- Carries about 2 kg of drive electronics on its front, under a sealed hood. Cables plug in from behind.
- Datum: the hood's middle, on the front face; sizes are across / up, in mm.
- Hangs from a beam whose underside is at 129 up, by two M6 studs with 7.5 mm weld collars at ±100 across, 17 behind the face.
- Hood: its rim is 396 wide and 222 high, on foam. Ten fixings at 0, ±90, ±180 / ±102.
- Sockets with threads of 25 mm at ±166 / −38 and −3; 20 mm at ±166 / 32; 16 mm at ±166 and −130 / 65.
- Motor controller: M4 at ±73 / −63. Contactor: M4 at −105 / 3 and 61. Circuit board: M3 at −35 and 75 / 20 and 80.
- Side walls stand at ±201.5.
- Splash from behind; nothing may leak in past a fixing.
- 100 a year.

A flat face for the foam and many holes in exact places suggest one laser-cut sheet. I take 2 mm S235, zinc plated, which also holds pressed-in studs.

The face is 396 mm wide, like the hood's rim, and leaves 3.5 mm to each side wall. It ends at the rim's lower edge, 111 mm below the datum. At the top it folds backward into a 28 mm flange that lies under the beam and stiffens the upper edge. Two 8 mm holes in the flange clear the M6 studs and their 7.5 mm collars.

To keep water out, no screw passes through the face inside the hood. Holes of 4 and 4.2 mm take pressed-in studs and blind standoffs for controller, contactor and board. The ten 7.1 mm holes for the hood's standoffs lie under the rim's foam. The socket holes are 0.4 mm over the thread, and the sockets' own flanges cover them.

CAD program (build123d, mm):

```python
"""Control plate."""

from build123d import *

SIDES = (-1, 1)
RAIL = 30
RAIL_Z = 560
RAIL_UNDER = RAIL_Z - RAIL / 2
PLATE_Y, PLATE_W, PLATE_T, PLATE_UNDER = -514, 396, 2, 305
PLATE_FLANGE, PLATE_BEND, STUD_X, STUD_Y = 28, 2, 100, -497
HOOD_Z = 416
HOOD_SCREWS = [(x, z) for z in (-102, 102) for x in range(-180, 181, 90)]
PLUG_X, PLUG_Z, INTERLOCK_X = 166, (378, 413, 448, 481), -130  # front motor, rear motor, battery, signals
CONNECTORS = {"Motor": (25, 23, 28), "Power": (20, 20, 24), "Signal": (16, 12, 20)}
CONTROLLER_Z = 382
CONTROLLER_EAR = (73, 29)
CONTACTOR_AT, CONTACTOR_EAR = (-105, PLUG_Z[2]), 29
BOARD_AT = (20, 466)
BOARD_HOLES = (110, 60)
Y = Vector(0, 1, 0)
Z = Vector(0, 0, 1)
CUT, BASE = Mode.SUBTRACT, (Align.CENTER, Align.CENTER, Align.MIN)


def frame(at, z=Z, x=None):
    return Plane(origin=at, z_dir=z, x_dir=x).location


def rod(d, at, way, length, mode=Mode.ADD):
    with Locations(frame(at, way)):
        Cylinder(d / 2, length, align=BASE, mode=mode)


def bore(d, at, way, length):
    rod(d, at, way, length, CUT)


def folded(line, radius, thick, on):
    """The section of a folded sheet, from the corners of its middle line and the bends' inner radius."""
    with BuildSketch(on) as section:
        with BuildLine():
            FilletPolyline(*line, radius=radius + thick / 2)
        trace(line_width=thick)
    return section.sketch


def grid(a, b):
    return [(i * a / 2, j * b / 2) for j in SIDES for i in SIDES]


def on_plate(x, z):
    return x, z - HOOD_Z


SOCKETS = {"Motor": [on_plate(s * PLUG_X, z) for z in PLUG_Z[:2] for s in SIDES], "Power": [on_plate(s * PLUG_X, PLUG_Z[2]) for s in SIDES],
           "Signal": [on_plate(x, PLUG_Z[3]) for x in (-PLUG_X, PLUG_X, INTERLOCK_X)]}
CONTROLLER_EARS = [on_plate(s * CONTROLLER_EAR[0], CONTROLLER_Z - CONTROLLER_EAR[1]) for s in SIDES]
CONTACTOR_EARS = [on_plate(CONTACTOR_AT[0], CONTACTOR_AT[1] + s * CONTACTOR_EAR) for s in SIDES]
BOARD_POSTS = [on_plate(BOARD_AT[0] + a, BOARD_AT[1] + b) for a, b in grid(*BOARD_HOLES)]
EAR_STUDS = CONTROLLER_EARS + CONTACTOR_EARS
HOOD_POST_D = 7.1
BOARD_POST_D = 4.2

t, top = PLATE_T, RAIL_UNDER - HOOD_Z - PLATE_T / 2
with BuildPart() as plate:
    extrude(folded([(PLATE_UNDER - HOOD_Z, -t / 2), (top, -t / 2), (top, -PLATE_FLANGE)], PLATE_BEND, t, Plane.YZ), amount=PLATE_W / 2, both=True)
    with BuildSketch():
        for d, places in (*[(CONNECTORS[kind][0] + 0.4, at) for kind, at in SOCKETS.items()], (HOOD_POST_D, HOOD_SCREWS), (4, EAR_STUDS), (BOARD_POST_D, BOARD_POSTS)):
            with Locations(*places):
                Circle(d / 2)
    extrude(amount=-t, mode=CUT)
    for s in SIDES:
        bore(8, (s * STUD_X, top - t, PLATE_Y - STUD_Y), Y, 2 * t)

result = plate.part
```
